Inside each joint of a robot arm, two bundles of wire climb from the motor's rear plate past the circuit board. They need a shield from the spinning brake star, and a place to be tied, each bundle by itself, about 27 mm above the plate.

Datum: the plate's top and the centre of its wire notch. The notch is 14 mm wide with a round inner end, runs open to the joint's outside and goes through the plate, which is 4.5 mm thick there. The board above, its underside at 20 mm, has the same notch in line. On the inner side the star's arms sweep 3.2 to 4.7 mm high and come within 7.7 mm of the notch's centre. The bundles are up to 4 mm and 1.9 mm thick.

The plate may be drilled. The shield must not work loose under vibration, nor chafe the PTFE-covered wires. Please plan for 30,000 a year.

A half pipe, open outward, does the shielding: the wires are laid in from the side. Its 6.9 mm outer radius fits the notches with 0.1 mm of play and stays 0.8 mm from the star. The wall is 0.9 mm, which leaves a channel 12 mm wide.

PA6 is smooth against the wires and tough enough for thin posts. At 30,000 a year it is injection moulded. Channel and tie windows all open in one direction, so the mould needs no slides.

The pipe starts 2 mm down in the plate's notch and ends 31 mm above the plate. Near the top, a window at the back and one at each side leave two posts, 3.9 mm wide and 4 mm high, one for each bundle's tie. A 1.5 mm bar across them keeps the ties from slipping off.

Sharp edges would chafe the wires. With side windows cut straight from behind, the channel's curve would also meet the outer side of each post at only 21°, right beside the tied bundle. So that side of the post faces the pipe's opening, where the two meet at 120°, and every edge of channel, posts and bar has a radius of 0.3 mm. The pipe's long front edges, over which the wires are laid in, are fully round.

Two 2.58 mm pegs press into 2.5 mm holes in the plate. Wings beside the pipe rise to 19.9 mm, so the board lies just over them and the pegs can't creep out.

The part in build123d (millimetres):

```python
"""Cable guide. It lines the notches from the rear plate up to the board, and ends in two posts that the wires are tied to. Its pegs stand in the plate, and the board lies over its wings."""

from build123d import *

BOARD_UP = 20
CABLE_NOTCH = 14
GUIDE_WALL, GUIDE_PLAY, GUIDE_SUNK, GUIDE_PEG, GUIDE_PEG_AT = 0.9, 0.1, 2, (2.5, 3.5), (-1.5, 9.5)  # a shield between the port's wires and the brake star
TIE_UP, TIE_WINDOW, TIE_BAR = 25.5, (6, 4), 1.5  # windows in that shield leave two posts, for the ties of power wires and bus
WINDOW_CORNER, GUIDE_EDGE = 0.5, 0.3  # the latter on every edge that wires or ties touch
GUIDE_PEGS = [(GUIDE_PEG_AT[0], side * GUIDE_PEG_AT[1], 0) for side in (1, -1)]
GUIDE_R = CABLE_NOTCH / 2 - GUIDE_PLAY

(x, y), (peg, peg_long), top = GUIDE_PEG_AT, GUIDE_PEG, TIE_UP + TIE_WINDOW[1] + TIE_BAR
channel, middle = GUIDE_R - GUIDE_WALL, GUIDE_R - GUIDE_WALL / 2  # radii of the wall's inside and middle
with BuildPart() as guide:
    with BuildSketch(Plane.XY.offset(-GUIDE_SUNK)):
        with BuildLine():
            CenterArc((0, 0), GUIDE_R, 90, 180)
            CenterArc((0, 0), channel, 90, 180)
            for side in (1, -1):  # the wall's front edges are fully round
                ThreePointArc((0, side * GUIDE_R), (GUIDE_WALL / 2, side * middle), (0, side * channel))
        make_face()
    extrude(amount=GUIDE_SUNK + top)
    for plane in (Plane.YZ, Plane.XZ):  # a window at the back, and one at each side that is open to the front
        with BuildSketch(plane):
            with Locations((0, TIE_UP + TIE_WINDOW[1] / 2)):
                RectangleRounded(*TIE_WINDOW, WINDOW_CORNER)
        extrude(amount=CABLE_NOTCH, both=True, mode=Mode.SUBTRACT)
    fillet(guide.edges().filter_by(GeomType.CIRCLE), GUIDE_EDGE)  # each rim is smooth, so the radius runs on from its arcs all the way round
    with BuildSketch():
        with Locations((x, 0)):
            SlotCenterToCenter(2 * y + 1, peg + 0.1, rotation=90)
        Circle(middle, mode=Mode.SUBTRACT)
    extrude(amount=BOARD_UP - GUIDE_PLAY)
    with BuildSketch():
        with Locations(GUIDE_PEGS):
            Circle(peg / 2 + 0.04)
    extrude(amount=-peg_long)
    chamfer(guide.edges().group_by(Axis.Z)[0], 0.3)

result = guide.part
```
